The turning column of a 165 kg robot arm. Datum: waist axis and top of the waist reducer's carrier; x forward, z up, millimetres.

- Carrier: rim 390; M16 threads on a 352 circle, every 20° from 140° to 360° and at 55, 65, 115 and 125°; 12 mm pin at 270°.
- Gear on the axis: 306 across, up to z 56 with its screws, in grease. A fixed 90 mm cable tube rises to z 86.
- Waist motor: vertical at y 183, flange at z 130, pilot 114.3, four M12 on 200. Its pinion is 72 across and reaches down to z 24.
- Shoulder axis: along y at x 310, z 402. Reducer flange at y 67, body 280, eighteen M12 on 302; same motor, flange at y 117. The arm hangs on the -y side.
- Balancer foot: z 82, centre (-185, -205); M20 at (±35, -178), (0, 178), (-38, 178) and 12 mm pins at (0, -178), (40, 178) from there. With the arm fully forward it pulls 41 kN at x -410, z 275, forward and 19° upward.
- Stops: two 60 mm buffers on 35 mm pins in the ear, on a 406 circle about the shoulder axis at 122° and 310° (from x toward z). The arm's dog swings between them, out to 204 mm from the axis and up to y 63. A dog under this part, 52 across at x 280, reaches down to z -59 and throws the stop lever on the base.
- Shoulder torque: 12,250 N m peak.
- 200 a year.

One piece must hold two axes, two motors and the balancer in line, so it is a ductile iron sand casting, with its faces milled and bored. A weldment would need many plates and stress relief.

A bowl with 20 mm walls spreads the load from the carrier's rim. Its front climbs into a single ear, 65 mm thick and 356 across, because the arm needs the other side free. Reducer and motor are bored into the ear's two faces on one axis.

The arm's dog sweeps over the ear's lower rear corner, out to 204 mm from the shoulder axis. Left rough, this corner would stand 3 mm proud and leave 1 mm between two raw castings, which may rub. So the milling to y 67 takes it in, down to 206 mm below the axis, and the dog passes 4 mm off a milled face all the way. The milling ends 2 mm above the bowl's rim.

A core forms the gear's room, 316 mm across, 5 mm clear of the teeth. A boss above it holds a lip seal on the cable tube, which keeps the grease in.

The balancer pulls from 193 mm above the middle of its foot and 225 mm behind it, 19° upward, and so tips it with 41 x (0.193 cos 19° + 0.225 sin 19°) = 10.5 kN m. The foot stands on a shelf 34 mm thick with a rib below.

Four of the M16 screws stand within 110 mm of the waist motor's axis. The motor's flange overlaps their counterbores, so they go in first. The 12 mm pin enters a radial slot, since the rim already centres the casting.

The part in build123d (millimetres):

```python
"""Turret. Here z = 0 is the floor: the carrier's top, the brief's datum, lies at z = 268."""

import math
from functools import cache
from typing import NamedTuple
from build123d import *

PITCH = {3: 0.5, 4: 0.7, 5: 0.8, 6: 1, 8: 1.25, 10: 1.5, 12: 1.75, 16: 2, 20: 2.5}
TAP_DRILL = {3: 2.5, 4: 3.3, 5: 4.2, 6: 5, 8: 6.8, 10: 8.5, 12: 10.2, 16: 14, 20: 17.5}
CLEARANCE = {3: 3.4, 4: 4.5, 5: 5.5, 6: 6.6, 8: 9, 10: 11, 12: 13.5, 16: 17.5, 20: 22}
COUNTERBORE = {4: 8, 5: 10, 6: 11, 8: 15, 10: 18, 12: 20, 16: 26, 20: 33}
STOCK = 3  # on cast faces that are machined
LEAD_IN = 0.8  # chamfer at the mouth of a seat
DOWEL_PLAY = 0.02  # in the piece that is pushed over a dowel
SLOT_PLAY = (0.04, 2)  # across and along the slot of a dowel that only clocks its piece
WAYS = {"+X": (1, 0, 0), "-X": (-1, 0, 0), "+Y": (0, 1, 0), "-Y": (0, -1, 0), "+Z": (0, 0, 1), "-Z": (0, 0, -1)}


def facing(way, x=0, y=0, z=0):
    """The plane through a point that looks along an axis."""
    return Plane(origin=(x, y, z), x_dir=(0, 1, 0) if "X" in way else (1, 0, 0), z_dir=WAYS[way])


def polar(radius, angle):
    return radius * math.cos(math.radians(angle)), radius * math.sin(math.radians(angle))


def on_circle(d, angles, first=0):
    """Points on a bolt circle: so many evenly spaced, or at the angles listed."""
    if isinstance(angles, int):
        angles = [first + 360 * k / angles for k in range(angles)]
    return tuple(polar(d / 2, a) for a in angles)


def radial(face, radius, angle, height):
    """The plane that looks outward on a rim about a face's normal."""
    return Plane(face.location * Rot(0, 0, angle) * Pos(radius, 0, height) * Rot(0, 90, 0))


CENTRE = ((0, 0),)


class Holes(NamedTuple):
    """Like holes that go into a face; the plane looks out of the metal."""

    face: Plane
    points: tuple
    d: float
    depth: float
    tap: int = 0
    thread: float = 0  # length of the thread
    pitch: float = 0
    kind: str = "drill"  # or "flat", "ream"


def tapped(face, points, size, thread, through=False):
    depth = thread if through else thread + 3 * PITCH[size]
    return Holes(face, points, TAP_DRILL[size], depth, size, thread, PITCH[size])


class Bolts(NamedTuple):
    """A screwed joint: socket screws that pass through `grip` of one piece into the thread of another."""

    size: int
    length: int
    grip: float
    points: tuple

    def threads(self, face, through=0):
        return tapped(face, self.points, self.size, through or self.length - self.grip + 2 * PITCH[self.size], bool(through))

    def clearance(self, face, sunk=0):
        """face: the joint face, looking toward the heads. sunk: depth of the counterbore or spot face."""
        top = face.offset(self.grip + sunk)
        holes = [Holes(top, self.points, CLEARANCE[self.size], self.grip + sunk + 1)]
        return holes + [Holes(top, self.points, COUNTERBORE[self.size], sunk, kind="flat")] if sunk else holes

    def places(self, face):
        return [face.location * Pos(x, y, self.grip) for x, y in self.points]


class Slot(NamedTuple):
    """A short slot along the x of a plane that looks out of the metal."""

    face: Plane
    width: float
    length: float
    depth: float


class Dowels(NamedTuple):
    """ISO 2338 pins that are pressed so `deep` into one piece and clock another. face: the joint face, looking out of the first."""

    d: int
    length: int
    deep: float
    points: tuple

    def seats(self, face):
        return Holes(face, self.points, self.d, self.deep, kind="ream")

    def sockets(self, face, through=0):
        return Holes(-face, tuple((x, -y) for x, y in self.points), self.d + DOWEL_PLAY, through or self.length - self.deep + 1, kind="ream")

    @property
    def first(self):
        return self._replace(points=self.points[:1])

    def slot(self, face, through=0):
        """For the last pin. It points at the pilot or the pin that locates the piece, so their distance may stray."""
        *_, locator, pin = [face.from_local_coords(p) for p in CENTRE + self.points]
        across, along = SLOT_PLAY
        return Slot(Plane(pin, pin - locator, -face.z_dir), self.d + across, self.d + along, through or self.length - self.deep + 1)


class Seat(NamedTuple):
    """A machined round recess or bore, with a lead-in."""

    face: Plane
    d: float
    depth: float
    lead: float = LEAD_IN


class Pad(NamedTuple):
    """A face that is milled flat: size is a diameter, the sides of a rectangle with round corners, or a sketch."""

    face: Plane
    size: object
    height: float = 8


class Bearing(NamedTuple):
    bore: float
    outer: float
    width: float

    @property
    def tight_seat(self):
        """N7, for an outer ring that no circlip or cover holds."""
        return self.outer - 0.02


class Reducer(NamedTuple):
    """A bought cycloidal reducer. Lengths run back from the carrier's output face, which lies on z = 0."""

    flange_d: float
    body_d: float
    carrier_d: float
    flange_from: float
    flange_to: float
    length: float
    input_d: float
    ratio: float
    bearing: Bearing
    case: Bolts
    carrier: Bolts
    dowel: Dowels


class Motor(NamedTuple):
    """A bought servo motor with brake and encoder."""

    square: float
    flange: float
    stator: float
    brake: float
    encoder: float
    pilot_d: float
    shaft_d: float
    shaft: float
    key: int  # length
    bolts: Bolts

    @property
    def o_ring(self):
        """Round its pilot: bore and cord."""
        return round(self.pilot_d), 2


class Gear(NamedTuple):
    module: float
    teeth: int
    face: float

    @property
    def tip(self):
        return self.module * (self.teeth / 2 + 1)

    def centres(self, mate):
        return self.module * (self.teeth + mate.teeth) / 2

    def meshing(self, mate, way, turn):
        """How far a mate that stands in the direction `way` is turned, when this gear is turned so far."""
        return (way + 180 + (180 - (turn - way) * self.teeth) / mate.teeth) % (360 / mate.teeth)


SHOULDER_X, SHOULDER_Z = 310, 670
BUFFER, STOP_DEEP = Bearing(35, 60, 30), 54  # the arm's dog meets a buffer 3 degrees beyond each end of its range
ZERO_HOLE = (6, 8)  # diameter and depth: a gauge bar drops into a pair of these across each joint when the robot stands at rest, its arm 29 degrees back from upright
UNDER_MOTOR = on_circle(352, (55, 65, 115, 125))  # the turret's screws beside the waist pinion
WAIST = Reducer(
    485, 420, 390, 33, 63, 146, 130, 37.4, Bearing(374, 408, 21),
    Bolts(12, 50, 30, on_circle(455, 24, 7.5)), Bolts(16, 80, 57, on_circle(352, range(140, 361, 20)) + UNDER_MOTOR), Dowels(12, 30, 15, on_circle(352, (270,))),
)
SHOULDER = Reducer(
    325, 280, 250, 92, 117, 137, 52, 190, Bearing(210, 256, 20),
    Bolts(12, 45, 25, on_circle(302, 18)), Bolts(16, 50, 28, on_circle(180, [*range(54, 145, 18), *range(234, 325, 18)])), Dowels(12, 30, 15, on_circle(180, (0,))),
)
MAIN_MOTOR = Motor(180, 18, 160, 55, 50, 114.3, 35, 79, 50, Bolts(12, 35, 18, on_circle(200, 4, 45)))
MOTOR_RECESS = (2.75, 1.6)  # for the O-ring round a motor's pilot: width and depth
PILOT = 5  # a carrier's rim enters its link so far
LARGE_SEAL = Bearing(90, 110, 12)
WAIST_PINION, WAIST_GEAR = Gear(3, 22, 28), Gear(3, 100, 24)
WAIST_CENTRES = WAIST_GEAR.centres(WAIST_PINION)
BASE_TOP = 205
CLIP_BOLT = Bolts(6, 8, 2, ((14, 0),))
WAIST_FACE = facing("+Z", z=BASE_TOP + WAIST.flange_to)
TURRET_PARTING, TURRET_FLOOR, TURRET_RIM = 320, 345, 462
BOWL = ((278, 250, 145, 48, 110), (320, 258, 215, 65, 110), (380, 256, 285, 75, 95), (440, 254, 335, 85, 85), (480, 252, 365, 88, 80))  # z, radius, the nose's x, y and radius
BOWL_WALL = 20
GEAR_ROOM = (316, 328)  # diameter, top
EAR_R, EAR_Y = 178, (67, 132)
EAR_FACE = facing("-Y", SHOULDER_X, EAR_Y[0], SHOULDER_Z)
SHOULDER_MOTOR_FACE = facing("+Y", SHOULDER_X, 117, SHOULDER_Z)
WAIST_MOTOR_FACE = facing("+Z", 0, WAIST_CENTRES, 398)
SHELF_X, SHELF_Z, SHELF_UNDER = -185, 350, 316
SHOULDER_STOPS = on_circle(406, (122, 310))
SHOULDER_ZERO = 12  # angle of the gauge holes on ear and hub
WAIST_DOG = (280, 26)  # under the nose: x and radius
WAIST_OUTLET = facing("+Z", z=TURRET_FLOOR - 1), on_circle(240, (315,))
LIFTING_PAD, LIFTING_PAD_UNDER = facing("+Z", 15, -250, 326), 283
LIFTING_HOLES = tapped(LIFTING_PAD, ((-90, -24), (90, -24)), 20, 44, True)  # with the one on the ear, for three eye bolts
SHOULDER_PORTS = SHOULDER_MOTOR_FACE, on_circle(214, (90, 270))
WAIST_CLIP = Plane((-175, 145, 368), (-1, 0, 0), (0, 0, 1))
TURRET_CLIP = Plane((340, EAR_Y[1], 500), (0, 0, -1), (0, 1, 0))
BALANCER_Y = -205
CRADLE_BOLTS = Bolts(20, 60, 28, ((35, -178), (-35, -178), (0, 178), (-38, 178)))  # the far pair stays outside the gears' room
CRADLE_DOWELS = Dowels(12, 40, 13, ((0, -178), (40, 178)))  # driven in through the foot


def outline(points):
    """A closed sketch through (x, y) or (x, y, corner radius)."""
    with BuildSketch() as flat:
        with BuildLine():
            Polyline(*[p[:2] for p in points], close=True)
        make_face()
        for p in points:
            if len(p) > 2:
                fillet(flat.vertices().sort_by_distance((*p[:2], 0))[0], p[2])
    return flat.face()


def teardrop(r0, r1, at):
    """A circle about the origin, another about `at`, and their tangents."""
    way = math.degrees(math.atan2(at[1], at[0]))
    turn = math.degrees(math.acos((r0 - r1) / math.hypot(*at)))
    big = [Vector(polar(r0, way + a)) for a in (turn, 180, -turn)]
    small = [Vector(at) + Vector(polar(r1, way + a)) for a in (-turn, 0, turn)]
    with BuildSketch() as flat:
        with BuildLine():
            ThreePointArc(*big)
            Line(big[2], small[0])
            ThreePointArc(*small)
            Line(small[2], big[0])
        make_face()
    return flat.face()


def disc(r, at=(0, 0)):
    with BuildSketch() as flat:
        with Locations(at):
            Circle(r)
    return flat.face()


def oblong(length, width, r, at=(0, 0)):
    with BuildSketch() as flat:
        with Locations(at):
            RectangleRounded(length, width, r)
    return flat.face()


def turned(profile, face=Plane.XY):
    """A (radius, height) profile revolved about a plane's normal."""
    with BuildPart() as body:
        revolve(Plane.XZ * (profile if isinstance(profile, Face) else outline(profile)), Axis.Z)
    return face * body.solid()


def lofted(face, *levels, ruled=False):
    """A solid through (height, sketch) pairs over a plane."""
    with BuildPart() as body:
        loft([face.offset(height) * sketch for height, sketch in levels], ruled=ruled)
    return body.solid()


def prism(face, sketch, start, end):
    with BuildPart() as body:
        extrude(face.offset(start) * sketch, end - start, dir=face.z_dir)
    return body.solid()


def drafted(face, length, width, r, start, parting, end, at=(0, 0), draft=2):
    """A block with round corners that has draft both ways from the parting."""
    levels = sorted({start, min(max(parting, start), end), end})
    less = [abs(h - parting) * math.tan(math.radians(draft)) for h in levels]
    return lofted(face, *[(h, oblong(length - 2 * s, width - 2 * s, max(r - s, 2), at)) for h, s in zip(levels, less)], ruled=True)


def remove(*solids):
    add(list(solids), mode=Mode.SUBTRACT)


def pad_outline(size):
    return size if isinstance(size, Face) else oblong(*size, 21) if isinstance(size, tuple) else disc(size / 2)


def mill_pads(*pads):
    for face, size, height in pads:
        remove(prism(face, pad_outline(size), 0, height))


def bore(*seats):
    remove(*[turned([(0, -depth), (d / 2, -depth), (d / 2, -lead), *[(d / 2 + lead, 0)] * (lead > 0), (0, 0)], face) for face, d, depth, lead in seats])


def drill(*patterns):
    tools = []
    for h in patterns:
        r = h.d / 2
        side = [(r, -h.depth), (r, 0)]
        if h.tap:
            side = [(r, -h.depth), (r, -h.thread)] * (h.depth > h.thread) + [(h.tap / 2, -h.thread), (h.tap / 2, 0)]
        tool = turned([(0, -h.depth), *side, (0, 0)])
        tools += [h.face.location * Pos(*p) * tool for p in h.points]
    remove(*tools)


def mill_slots(*slots):
    for slot in slots:
        with BuildSketch() as flat:
            SlotOverall(slot.length, slot.width)
        remove(prism(slot.face, flat.face(), -slot.depth, 0))


def clip_boss(clip, height):
    return turned([(0, -height), (17, -height), (14, 0, 2), (0, 0)], Plane(clip.location * Pos(*CLIP_BOLT.points[0])))


def ring_recess(motor_face, motor=MAIN_MOTOR):
    width, depth = MOTOR_RECESS
    return Pad(motor_face.offset(-depth), motor.o_ring[0] + 2 * width, depth)


def zero_hole(rim):
    d, depth = ZERO_HOLE
    return Holes(rim.offset(2), CENTRE, d, depth + 2, kind="ream")


def stop_seats(face, points):
    return [Seat(Plane(face.location * Pos(*at)), BUFFER.bore, STOP_DEEP) for at in points]


def grease_port(face, points, depth, spot=2):
    """M10 x 1 for a DIN 71412 nipple or a plug, with a spot face on cast skin."""
    return [Holes(face, points, 9, depth, 10, 10, 1)] + [Holes(face.offset(spot), points, 18, spot, kind="flat")] * (spot > 0)


ALONG_X, ACROSS = facing("+X"), facing("-Y")


def bowl(inset):
    return lofted(Plane.XY, *[(z, teardrop(r - inset, nose - inset, (x, y))) for z, r, x, y, nose in BOWL])


def ear():
    front = Vector(polar(EAR_R, -17)) + Vector(SHOULDER_X, SHOULDER_Z)
    back = Vector(polar(EAR_R, 177)) + Vector(SHOULDER_X, SHOULDER_Z)
    with BuildPart() as plate:
        with BuildSketch(facing("-Y", y=EAR_Y[1])):
            with BuildLine():
                ThreePointArc(front, (SHOULDER_X, SHOULDER_Z + EAR_R), back)
                Polyline(back, (115, 335), (290, 335), (345, 380), (418, 460), front)
            make_face()
        extrude(amount=EAR_Y[1] - EAR_Y[0] + STOCK)
        fillet(plate.faces().sort_by(Axis.Y)[-1].edges(), 10)
        for x, z in SHOULDER_STOPS:
            add(prism(EAR_FACE, Pos(x, z) * teardrop(33, 52, (-0.22 * x, -0.22 * z)), -62, STOCK))
    return plate.part


@cache
def turret_body():
    foot = WAIST_FACE.origin.Z - PILOT - STOCK
    with BuildPart() as dish:
        add(bowl(BOWL_WALL))
        split(bisect_by=Plane.XY.offset(TURRET_FLOOR))
    with BuildPart() as body:
        add(bowl(0))
        rim = TURRET_FLOOR + 2
        remove(prism(ACROSS, outline([(-300, rim), (-70, rim, 250), (150, 422, 500), (232, TURRET_RIM, 60), (500, TURRET_RIM), (500, 500), (-300, 500)]), -300, 300))
        remove(dish.part)
        remove(drafted(Plane.XY, 120, 36, 10, TURRET_FLOOR - 14, SHELF_Z, SHELF_Z, (228, EAR_Y[0] - STOCK - 18)))  # thins the heavy place at the ear's root
        add(turned([(0, foot), (207, foot), (209, BOWL[0][0] + 4), (0, BOWL[0][0] + 4)]))
        add(turned([(0, TURRET_FLOOR - 4), (74, TURRET_FLOOR - 4), (68, SHELF_Z + STOCK), (0, SHELF_Z + STOCK)]))  # boss for the seal
        add(ear())
        add(drafted(Plane.XY, 200, 200, 24, 280, TURRET_PARTING, WAIST_MOTOR_FACE.origin.Z + STOCK, (0, WAIST_CENTRES)))
        add(drafted(Plane.XY, 164, 424, 16, SHELF_UNDER, TURRET_PARTING, SHELF_Z + STOCK, (SHELF_X, BALANCER_Y)))
        add(drafted(Plane.XY, 120, 250, 16, 296, TURRET_PARTING, TURRET_PARTING - 1, (SHELF_X + 5, -262)))  # rib under the shelf
        add(drafted(Plane.XY, 240, 100, 16, LIFTING_PAD_UNDER, TURRET_PARTING, LIFTING_PAD.origin.Z, tuple(LIFTING_PAD.origin)[:2]))
        x, r = WAIST_DOG
        add(lofted(Plane.XY, *[(z, disc(r + more, (x - back, 0))) for z, more, back in ((BASE_TOP + 4, -0.6, 0), (BASE_TOP + 30, 0, 0), (256, 4, 0), (TURRET_PARTING, 24, 18), (340, 10, 24))], ruled=True))
        add(clip_boss(WAIST_CLIP, 26))
    return body.part


@cache
def turret_room():
    """The gears' room, with the ways for the cable tube and the pinion."""
    d, top = GEAR_ROOM
    with BuildPart() as room:
        add(turned([(0, 258), (d / 2 + 1, 258), (d / 2, top, 4), (48, top), (47, SHELF_Z + 6), (0, SHELF_Z + 6)]))
        add(turned([(0, 288), (44, 288, 4), (53, 404), (0, 404)], facing("+Z", y=WAIST_CENTRES)))
    return room.part


@cache
def turret_windows():
    with BuildPart() as room:
        add(turned([(0, 6), (137, 6), (136, -19), (126, -19), (120, -29, 4), (54, -29), (54, -53), (124, -53), (126, -70), (0, -70)], EAR_FACE))
        add(prism(ALONG_X, oblong(62, 84, 14, (28, 408)), 285, 470))
    return room.part


TURRET_PADS = {
    "foot": Pad(facing("-Z", z=WAIST_FACE.origin.Z - PILOT), 430),
    "motor": Pad(WAIST_MOTOR_FACE, (204, 204)),
    "shelf": Pad(facing("+Z", SHELF_X, BALANCER_Y, SHELF_Z), (170, 430)),
    "gate": Pad(facing("-Y", SHELF_X, BALANCER_Y - 210, 335), (180, 60)),
    "seal": Pad(facing("+Z", z=SHELF_Z), 146),
    "well": Pad(SHOULDER_MOTOR_FACE, 244, 4),
    "waist ring": ring_recess(WAIST_MOTOR_FACE),
    "shoulder ring": ring_recess(SHOULDER_MOTOR_FACE),
    "ear": Pad(EAR_FACE, oblong(400, 416, 21, (0, 2)), 4),  # takes in the whole sweep of the arm's dog, and ends above the bowl's rim
}
TURRET_SEATS = {
    "carrier": Seat(TURRET_PADS["foot"].face, WAIST.carrier_d, PILOT),
    "waist motor": Seat(WAIST_MOTOR_FACE, MAIN_MOTOR.pilot_d, 8, 0),
    "seal": Seat(TURRET_PADS["seal"].face, LARGE_SEAL.outer, LARGE_SEAL.width + 1),
    "reducer": Seat(EAR_FACE, SHOULDER.body_d, 22),
    "shoulder motor": Seat(SHOULDER_MOTOR_FACE, MAIN_MOTOR.pilot_d, 22, 0),
}
SHOULDER_STOP_SEATS = stop_seats(EAR_FACE, SHOULDER_STOPS)
TURRET_SLOT = WAIST.dowel.slot(WAIST_FACE)
TURRET_HOLES = [
    *WAIST.carrier._replace(points=WAIST.carrier.points[: -len(UNDER_MOTOR)]).clearance(WAIST_FACE, 30),
    *WAIST.carrier._replace(points=UNDER_MOTOR).clearance(WAIST_FACE, WAIST_MOTOR_FACE.origin.Z - WAIST_FACE.origin.Z - WAIST.carrier.grip),
    MAIN_MOTOR.bolts.threads(SHOULDER_MOTOR_FACE, 22),
    SHOULDER.case.threads(EAR_FACE)._replace(depth=EAR_Y[1] - EAR_Y[0] + 1),
    MAIN_MOTOR.bolts.threads(WAIST_MOTOR_FACE),
    CRADLE_BOLTS.threads(TURRET_PADS["shelf"].face)._replace(depth=56),
    CRADLE_DOWELS.seats(TURRET_PADS["shelf"].face),
    LIFTING_HOLES,
    tapped(radial(EAR_FACE, EAR_R, 90, -33), CENTRE, 20, 30),
    zero_hole(radial(Plane.XY, 256, 135, 305)),
    zero_hole(radial(EAR_FACE, EAR_R, SHOULDER_ZERO, -20)),
    *grease_port(*WAIST_OUTLET, 20),
    *grease_port(*SHOULDER_PORTS, 22, 0),
    CLIP_BOLT.threads(TURRET_CLIP),
    CLIP_BOLT.threads(WAIST_CLIP),
]

with BuildPart() as turret:
    add(turret_body())
    remove(turret_room(), turret_windows())
    mill_pads(*TURRET_PADS.values())
    bore(*TURRET_SEATS.values(), *SHOULDER_STOP_SEATS)
    mill_slots(TURRET_SLOT)
    drill(*TURRET_HOLES)

result = turret.part
```
